Two of these side plates, one in front and one behind, join a drone's landing leg to the cross tube that carries it. Measured from the aircraft's centre along that tube, with heights from its axis, the tube's clamps are at (110, 0) and (137, 0) mm. The leg's clamps are at (174.5, -56.5) and (153.3, -27.3), on a leg leaning 36° from upright.

Each clamp presents two M3 bolts, 16 mm either side of its tube's axis, and a 3 mm dowel on the axis. In a hard landing the ground pushes up with 540 N at 379 mm, shared by the pair. A hundred are made each year for outdoor use.

The landing moment at the outer tube clamp is 540 N x 242 mm = 131 N·m for the pair. Two plates of 2 mm, 42 mm wide and less their holes, see at most about 155 MPa there. That is comfortable for 7075-T6 and well spread over a flat laser-cut shape.

The dowels locate the joint and carry its load, so their four holes are reamed to 3.03 mm. The eight bolt holes are 3.4 mm and only clamp. The worst dowel brings 2.7 kN, which is 450 MPa of bearing pressure on 2 mm of sheet. A softer alloy would let the holes stretch.

When the leg spreads, the inside corner under the tube is pulled open. I give it a 20 mm radius, against 3.5 mm on the other corners. Between the leg's clamps a 22 x 14 mm slot removes metal along the leg's centreline, where bending stress is low.

CAD program (CadQuery, mm):

```python
"""Hip cheek. Joins the two clamps on the boom to the two on the leg's top."""

import math
import cadquery as cq

ARM_PLANE = 356
M3_CLEAR = 3.4
CLAMP_BOLTS = 32
CLAMP_H = 18
DOWEL_D = 3
DOWEL_PLAY = 0.03
HIP_CLAMPS = (110, 137)
SKID_X = 379
LEG_ANGLE = 36
LEG_CLAMPS = (348, 384)
CHEEK_W = 42
CHEEK_PAST = 5
CHEEK_ROOT_X = 105
CHEEK_T, HIP_CORNER, HIP_THROAT = 2, 3.5, 20
HIP_SLOT = (22, 14)
SKID_CAP_D = 36
SKID_DROP = ARM_PLANE - SKID_CAP_D / 2


def polar(radius, angle, across=0):
    """The point at that radius and bearing, shifted to its left by across."""
    c, s = math.cos(math.radians(angle)), math.sin(math.radians(angle))
    return radius * c - across * s, radius * s + across * c


def on_leg(station, across=0):
    """A point of the leg in the hip cheek's plane."""
    x, z = polar(station, 90 + LEG_ANGLE, across)
    return SKID_X + x, z - SKID_DROP


BOLT_SIDES = (-CLAMP_BOLTS / 2, CLAMP_BOLTS / 2)
HIP_DOWELS = [(x, 0) for x in HIP_CLAMPS] + [on_leg(x) for x in LEG_CLAMPS]

half, low = CHEEK_W / 2, LEG_CLAMPS[0] - CHEEK_PAST
lean = math.radians(LEG_ANGLE)


def edge_at(z, across):
    return on_leg((z + SKID_DROP + across * math.sin(lean)) / math.cos(lean), across)


throat = cq.Vector(*edge_at(-half, half), CHEEK_T / 2)
bolts = [(x, s) for x in HIP_CLAMPS for s in BOLT_SIDES] + [on_leg(x, s) for x in LEG_CLAMPS for s in BOLT_SIDES]

cheek = (
    cq.Workplane("XY")
    .polyline([
        (CHEEK_ROOT_X, half), (CHEEK_ROOT_X, -half), edge_at(-half, half), on_leg(low, half),
        on_leg(low, -half), edge_at(CLAMP_H - 6, -half), (HIP_CLAMPS[1] + CHEEK_PAST, half),
    ])
    .close()
    .extrude(CHEEK_T)
)
cheek = cheek.edges("|Z").filter(lambda e: (e.Center() - throat).Length > 1).fillet(HIP_CORNER)
cheek = cheek.edges(cq.selectors.NearestToPointSelector(throat.toTuple())).fillet(HIP_THROAT)

result = (
    cheek
    .pushPoints([on_leg(sum(LEG_CLAMPS) / 2)]).slot2D(*HIP_SLOT, angle=90 + LEG_ANGLE).cutBlind(CHEEK_T)
    .pushPoints(bolts).circle(M3_CLEAR / 2).cutBlind(CHEEK_T)
    .pushPoints(HIP_DOWELS).circle((DOWEL_D + DOWEL_PLAY) / 2).cutBlind(CHEEK_T)
)
```
